This bracket holds the worm drive that swings the thumb of a prosthetic hand. The datum is the upright swing axis, with z = 0 on the wrist plate.

- Plate: M2.5 threads at x, y = (-15, -5) and (-7, 24.5).
- Shaft: 5 mm in a bush 7 × 5 long above the wheel, 3 mm in a bush 4.5 × 3 long below it.
- Wheel: 11 mm across, 4.5 mm long, centred at z = 11.5.
- Worm: 7 mm across, along x at y = 8.05, z = 11.5. It goes in from +x.
- Motor: face at x = -7.9, 4 mm pilot, two M1.6 screws 7.6 mm apart.
- Worm's end plate: at x = 4.7, M1.6 screws at y = 6.5 and 11.5, z = 16.7.
- Stop pin: 2.5 mm, 7 mm from the axis at 140.5°, standing up beside the thumb's fork, which turns above z = 20.5.
- Loads: 0.6 N m on the stop, 1 N m of tilt on the shaft.

Needed: 250 a year, proof against sweat.

Worm and wheel keep their distance best if one piece holds both axes, so the housing is a single milled block of 7075, anodised against sweat.

Both bush seats are bored from above in one clamping. The small bore, 4.5 mm, continues below the large one of 7 mm, so they are in line. The bushes' middles are 8.6 mm apart, and 1 N m of tilt loads each with about 116 N: 5 MPa on the large bush, 13 on the small one.

The room for the gears is cut from the +x side. A slot 4.6 mm high takes the wheel and opens toward -y, where the wheel slides in. A round of 3.9 mm radius clears the worm by 0.4 mm. At the far end 2 mm of wall remain for the motor's pilot and countersunk screws.

The top lies at z = 18.8, 1.7 mm below the fork. The stop pin sits 3.6 mm deep in it. A 3 mm flange reaches out to the two plate screws.

The part in FreeCAD (millimetres):

```python
"""Swing housing, about the swing axis. The wrist plate's face lies at z = 31.5 here, so every height is 31.5 more than in the brief."""

import math
import FreeCAD as App
import Part
from FreeCAD import Vector

PIN_FIT = 0.02
LEAD_IN = 0.3
CUTTER_R = 1.6
SMALL_SCREW = (1.6, 1.8, 3)  # countersunk screws: thread, clearance hole, head
M25_SCREW = (2.5, 2.8, 5.6)
PLATE_TOP = 31.5
MODULE = 0.5
PILOT_D = 4
MOTOR_SCREW_X = 3.8
SMALL_BUSH, LARGE_BUSH = (3, 4.5, 3), (5, 7, 5)  # wrapped bushes: bore, outside, length
SWING_RANGE = (-7, 76)
CARRIER_BOSS_R = 4
SWING_TURN = -16
WHEEL_TEETH = 20
WORM_PD = 6
WORM_Z = 43
WORM_ANGLE = math.degrees(math.asin(MODULE / WORM_PD))
WORM_Y = round((MODULE * WHEEL_TEETH / math.cos(math.radians(WORM_ANGLE)) + WORM_PD) / 2 + 0.03, 2)
STOP_PIN_D = 2.5
STOP_PIN_DEPTH = 3.6
HOUSING_UNDER, HOUSING_SLOT, HOUSING_TOP, WORM_ROOM = 37.5, (40.7, 45.3), 50.3, 3.9
HOUSING_BACK, HOUSING_WALL, HOUSING_SIDE, SLOT_END, HOUSING_BOSS_R, LOW_BOSS_R = -7.9, 2, 16, 14.3, 4.7, 3.4
FLANGE_T = 3
FLANGE_R = 4
FLANGE_SCREWS = ((-15, -5), (-7, 24.5))
END_SCREW_Z = 48.2
END_SCREW_Y = (6.5, 11.5)
END_SCREW_DEPTH = 4.5

UP, DOWN = Vector(0, 0, 1), Vector(0, 0, -1)
FORWARD, BACK = Vector(1, 0, 0), Vector(-1, 0, 0)


def polar(r, angle):
    return r * math.cos(math.radians(angle)), r * math.sin(math.radians(angle))


def heading(a, b):
    return math.degrees(math.atan2(b[1] - a[1], b[0] - a[0]))


def belt(*circles):
    """The face inside a band drawn anticlockwise round circles (x, y, r); a negative r is a hollow."""
    following = circles[1:] + circles[:1]
    lines = []
    for (x0, y0, r0), (x1, y1, r1) in zip(circles, following):
        nx, ny = polar(1, heading((x0, y0), (x1, y1)) - math.degrees(math.acos((r0 - r1) / math.dist((x0, y0), (x1, y1)))))
        lines.append((Vector(x0 + r0 * nx, y0 + r0 * ny, 0), Vector(x1 + r1 * nx, y1 + r1 * ny, 0)))
    edges = []
    for (a, b), (c, _), (x, y, r) in zip(lines, lines[1:] + lines[:1], following):
        centre = Vector(x, y, 0)
        outward = (b - centre) + (c - centre)
        outward.normalize()
        edges.append(Part.LineSegment(a, b).toShape())
        edges.append(Part.Arc(b, centre + outward * abs(r), c).toShape())
    return Part.Face(Part.Wire(edges))


def slab(face, bottom, top):
    return face.translated(Vector(0, 0, bottom)).extrude(Vector(0, 0, top - bottom))


def countersink(screw, depth, at, into):
    """The hole of a countersunk screw, from a point on the face into the part."""
    hole_r, head_r = screw[1] / 2, screw[2] / 2
    hole = Part.makeCylinder(hole_r, depth, at, into)
    return hole.fuse(Part.makeCone(head_r, hole_r, head_r - hole_r, at, into))


def tapped(diameter, depth, at, into):
    """A hole from a point on the face into the part."""
    return Part.makeCylinder(diameter / 2, depth, at, into)


def lead_in(diameter, at, into, depth=LEAD_IN):
    """The chamfer at the mouth of a bore, from a point on the face into the part."""
    return Part.makeCone(diameter / 2 + depth, diameter / 2, depth, at, into)


STOP_AT = polar((CARRIER_BOSS_R + STOP_PIN_D / 2) / math.cos(math.radians(SWING_RANGE[1] - SWING_RANGE[0]) / 2), 90 + sum(SWING_RANGE) / 2 - SWING_TURN)


def housing_face(boss):
    """The housing from above, with a boss of that radius round the swing axis."""
    return belt((0, 0, boss), (boss - 2, HOUSING_SIDE - 2, 2), (HOUSING_BACK + 1, HOUSING_SIDE - 1, 1), (HOUSING_BACK + 1, 1 - LOW_BOSS_R, 1))


def flange_face():
    return belt((*FLANGE_SCREWS[0], FLANGE_R), (-7, 0.5, 3), (-1.5, 13, 3), (*FLANGE_SCREWS[1], FLANGE_R), (-33, 12, -20))


def worm_room():
    """The room for wheel and worm."""
    x, length = HOUSING_BACK + HOUSING_WALL, 20
    width = SLOT_END + HOUSING_BOSS_R + 2.5
    slot = Part.makeBox(length, width, HOUSING_SLOT[1] - HOUSING_SLOT[0], Vector(x, SLOT_END - width, HOUSING_SLOT[0]))
    slot = slot.makeFillet(CUTTER_R, [e for e in slot.Edges if e.BoundBox.XLength > length / 2 and e.BoundBox.YLength < 1])
    return slot.fuse(Part.makeCylinder(WORM_ROOM, length, Vector(x, WORM_Y, WORM_Z), FORWARD))


upper = slab(housing_face(HOUSING_BOSS_R), HOUSING_SLOT[0], HOUSING_TOP)
lower = slab(housing_face(LOW_BOSS_R), HOUSING_UNDER, HOUSING_SLOT[0])
flange = slab(flange_face(), PLATE_TOP, PLATE_TOP + FLANGE_T)
foot = slab(flange_face(), PLATE_TOP, HOUSING_UNDER).common(slab(housing_face(LOW_BOSS_R), PLATE_TOP, HOUSING_UNDER))
housing = upper.fuse(lower).fuse(foot).fuse(flange).removeSplitter()

cuts = [worm_room()]

wall_x = HOUSING_BACK + HOUSING_WALL
cuts.append(tapped(PILOT_D, HOUSING_WALL, Vector(wall_x, WORM_Y, WORM_Z), BACK))
for y in (-MOTOR_SCREW_X, MOTOR_SCREW_X):
    cuts.append(countersink(SMALL_SCREW, HOUSING_WALL, Vector(wall_x, WORM_Y + y, WORM_Z), BACK))

top = Vector(0, 0, HOUSING_TOP)
cuts.append(tapped(LARGE_BUSH[1], HOUSING_TOP - WORM_Z, top, DOWN))
cuts.append(tapped(SMALL_BUSH[1], HOUSING_TOP - HOUSING_UNDER, top, DOWN))
cuts.append(lead_in(LARGE_BUSH[1], top, DOWN))
stop = Vector(*STOP_AT, HOUSING_TOP)
cuts.append(tapped(STOP_PIN_D - PIN_FIT, STOP_PIN_DEPTH, stop, DOWN))
cuts.append(lead_in(STOP_PIN_D - PIN_FIT, stop, DOWN))
cuts.append(lead_in(SMALL_BUSH[1], Vector(0, 0, HOUSING_UNDER), UP))

for y in END_SCREW_Y:
    cuts.append(tapped(SMALL_SCREW[0], END_SCREW_DEPTH, Vector(HOUSING_BOSS_R, y, END_SCREW_Z), BACK))
for at in FLANGE_SCREWS:
    cuts.append(countersink(M25_SCREW, FLANGE_T, Vector(*at, PLATE_TOP + FLANGE_T), DOWN))

for tool in cuts:
    housing = housing.cut(tool)

result = housing.removeSplitter()
Part.show(result)
```
